A driven axle of 20 mm diameter carries a wheel outside its bearing. Something must hold the two apart.
- The bearing is a 6004. Its inner ring is 27 mm across at the face, its outer ring with the seal starts at 27.6 mm, and only the inner ring turns with the axle.
- The wheel's hub is polyamide. Its face, 40 mm across, lies 155 mm from the bearing's face.
- An M8 screw in the axle's end clamps the whole row with up to 6 kN.
- Between 5 and 45 mm from the bearing the axle passes through a slot 34 mm wide in a fixed rail.
- Indoor floors, dust and damp mopping.
- 50 a year.

The part is a spacer in pure compression, so a tube does the job. Its length is 152 mm, the given 155 mm less a 3 mm washer at the hub, faced square at both ends so that the clamp does not bend the axle.

The outside is 25 mm. That bears on the inner ring's 27 mm face and, when centred, stays 1.3 mm clear of the outer ring all round. In the 34 mm slot it leaves 4.5 mm on each side.

A 2 mm wall gives a 21 mm bore, which slides over the 20 mm axle without reaming. The tube may then sit 0.5 mm off centre, which still leaves 0.8 mm to the outer ring and 4 mm in the slot. The ring area is 144 mm², so 6 kN makes about 42 MPa, far below the yield of 304. Stainless tube needs no coating against mop water. It is bought as stock and only cut and faced.

The hub does not stand the tube's bare end. That would press on it with the same 42 MPa, about where moist polyamide yields, so the tube would sink in and the clamp would slacken. A plain stainless M20 washer, 21 x 37 x 3 mm, therefore sits between the tube and the hub: on the washer's 729 mm² the 6 kN makes about 8 MPa. It is wider than the 34 mm slot, but lies 107 mm beyond it and goes on after the tube and before the wheel's key, which its bore would not pass.

The part in CadQuery (millimetres):

```python
"""Far sleeve."""

import cadquery as cq

HUB_IN, HUB_OUT = 22, 28
HALF_TRACK = 302
BEARING_W = 12
SLEEVE_OD, SLEEVE_WALL = 25, 2
HUB_SPREADER = 3  # plain M20 washer between the tube and the polyamide hub
BAR_Y = (-165, 110)
CHEEK = 15
GEAR_GAP, GEAR_LONG = 6, 20
GEAR_Z = -BAR_Y[0] + CHEEK + GEAR_GAP
BEARINGS_Z = (-BAR_Y[1] - CHEEK, -BAR_Y[0] + CHEEK - BEARING_W)
SLEEVES = {  # start and end along the shaft
    "Far sleeve": (HUB_IN - HALF_TRACK + HUB_SPREADER, BEARINGS_Z[0]),
    "Centre sleeve": (BEARINGS_Z[0] + BEARING_W, BEARINGS_Z[1]),
    "Gear sleeve": (GEAR_Z - GEAR_GAP, GEAR_Z),
    "Near sleeve": (GEAR_Z + GEAR_LONG, HALF_TRACK - HUB_IN),
    "Wheel sleeve": (BEARING_W - HUB_IN, HUB_OUT - BEARING_W),
}
name = "Far sleeve"

start, end = SLEEVES[name]
result = (
    cq.Workplane("XY")
    .circle(SLEEVE_OD / 2)
    .circle(SLEEVE_OD / 2 - SLEEVE_WALL)
    .extrude(end - start)
)
```
